- Holds the therapist's touch screen on a tilting mount, and protects its edges from knocks.
- Datum: the middle of the screen's back.
- Screen: 193 × 129 × 21, corners of radius 9, about 0.5 kg. Its back has four M4 threads, 10 deep, at ±37.5 lengthwise and ±25 across.
- Its sockets and keys lie on one short edge, within 40 of the middle, and on both long edges, within 35. All are at least 9 forward of its back and must stay in reach.
- Mount: a plate 92 × 68 × 4, corners of radius 6, with holes on the same pattern. It lies behind the case, and M4 × 16 screws come from its back.
- Pressed by fingers, wiped with disinfectant.
- 100 a year.

Four screws can hold everything. They pass through the mount's plate and the case's floor into the screen, so the case is only clamped between. With a 4 mm plate and a 4 mm floor, an M4 × 16 has 8 mm left for the screen's 10 mm thread.

The case is a tray, 204 × 140 × 25, printed in PA12 and painted; 100 a year doesn't pay for a mould. Its pocket leaves 0.5 mm round the screen. The rim is 5 mm thick and ends level with the glass, so a knock from the side lands on the rim first, except where it is cut down and the screen's edge lies bare. A flat knock from the front meets rim and glass together.

At sockets and keys the rim is cut down to 9 mm above the floor, 92 mm wide on the short edge and 82 on the long ones. The openings' lower corners are rounded by 6 mm, so each opening is 6 mm longer at both ends than the range of its sockets and keys, and at its foot still has the full 80 or 70 mm. Openings only 80 and 70 mm wide would shrink to 68 and 58 mm there, and partly cover a low socket or key at the end of its range. On the back a raised panel, 3 mm high, surrounds the mount's plate with 0.5 mm of play and keeps it from turning. The back's outer edge is rounded by 7 mm for hands.

The part in build123d (millimetres):

```python
"""Screen case. The origin is the middle of the case's back, where the mount's plate lies, 4 behind the screen's back; z points to the glass."""

import math
from build123d import *

SCREEN_W = 140
SCREEN_L = 204
SCREEN_T = 25
SCREEN_SCREWS, MOUNT_PLATE = [(x, y) for x in (-37.5, 37.5) for y in (-25, 25)], (46, 34)
METRIC = {2.5: (0.45, 2.9, 5, 2), 3: (0.5, 3.4, 6.2, 2.5), 4: (0.7, 4.5, 8, 3), 5: (0.8, 5.5, 10, 4), 6: (1, 6.6, 11, 5), 8: (1.25, 9, 14, 6), 12: (1.75, 13, 20, 10)}
CUT = Mode.SUBTRACT
WAYS = {"+x": (1, 0, 0), "-x": (-1, 0, 0), "+y": (0, 1, 0), "-y": (0, -1, 0), "+z": (0, 0, 1), "-z": (0, 0, -1)}
HANGING = (Align.CENTER, Align.CENTER, Align.MAX)


def across(axis, at):
    """The sketch plane across an axis. Points on it are (y, z) across x, (x, z) across y and (x, y) across z."""
    return {"x": Plane.YZ.offset(at), "y": Plane.XZ.offset(-at), "z": Plane.XY.offset(at)}[axis]


def spots(way, at, pattern):
    """The places of a pattern on the face at `at` that looks along `way`, each with its z out of the face."""
    return [Plane(across(way[1], at).from_local_coords(p), z_dir=WAYS[way]).location for p in pattern]


def corners(points, closed=True):
    """The lines and arcs through corners (a, b) or (a, b, radius)."""
    flat, runs = [Vector(p[0], p[1]) for p in points], []
    for k, (p, given) in enumerate(zip(flat, points)):
        if len(given) < 3:
            runs.append([p])
            continue
        back, on = (flat[k - 1] - p).normalized(), (flat[(k + 1) % len(flat)] - p).normalized()
        half = math.acos(back.dot(on)) / 2
        reach = given[2] / math.tan(half)
        runs.append([p + back * reach, p + (back + on).normalized() * (given[2] / math.sin(half) - given[2]), p + on * reach])
    edges = []
    for run, following in zip(runs, runs[1:] + [runs[0] if closed else None]):
        if len(run) == 3:
            edges.append(Edge.make_three_point_arc(*run))
        if following and (following[0] - run[-1]).length > 1e-6:
            edges.append(Edge.make_line(run[-1], following[0]))
    return Wire(edges)


def outline(points):
    face = Face(corners(points))
    return face if face.normal_at().Z > 0 else -face


def oblong(a0, a1, b0, b1, r=0):
    return [(a, b, r) if r else (a, b) for a, b in ((a0, b0), (a1, b0), (a1, b1), (a0, b1))]


def prism(axis, start, end, points, mode=Mode.ADD):
    extrude(across(axis, start) * outline(points), amount=end - start, dir=WAYS["+" + axis], mode=mode)


def holes(way, at, pattern, d, depth):
    with Locations(*spots(way, at, pattern)):
        Cylinder(d / 2, depth, align=HANGING, mode=CUT)


def lead_in(way, at, pattern, d, size=0.5):
    with Locations(*spots(way, at, pattern)):
        Cone(d / 2, d / 2 + size, size, align=HANGING, mode=CUT)


def clear(way, at, pattern, m, depth, bore=0.0, sunk=False):
    """Clearance holes for a screw, counterbored so deep, or countersunk."""
    holes(way, at, pattern, METRIC[m][1], depth)
    if bore:
        holes(way, at, pattern, METRIC[m][2], bore)
    if sunk:
        lead_in(way, at, pattern, m, 0.62 * m)


a, b = SCREEN_L / 2, SCREEN_W / 2
with BuildPart() as p:
    prism("z", 0, SCREEN_T, oblong(-a, a, -b, b, 14))
    fillet(p.edges().group_by(Axis.Z)[0], 7)
    fillet(p.edges().group_by(Axis.Z)[-1], 2)
    loft([across("z", z) * outline(oblong(-x, x, -y, y, 8)) for z, x, y in ((0, 64, 52), (-3, 57, 45))])  # a raised panel round the mount's plate
    prism("z", -3, 0, oblong(-MOUNT_PLATE[0] - 0.5, MOUNT_PLATE[0] + 0.5, -MOUNT_PLATE[1] - 0.5, MOUNT_PLATE[1] + 0.5, 6.5), CUT)
    prism("z", 4, SCREEN_T, oblong(5 - a, a - 5, 5 - b, b - 5, 9), CUT)
    prism("x", -a, 0, oblong(-46, 46, 13, 40, 6), CUT)  # the rim is open at the tablet's sockets and keys, and 6 beyond them at each end for the round corners
    prism("y", -b, b, oblong(-41, 41, 13, 40, 6), CUT)
    clear("-z", 0, SCREEN_SCREWS, 4, 4)

result = p.part
```
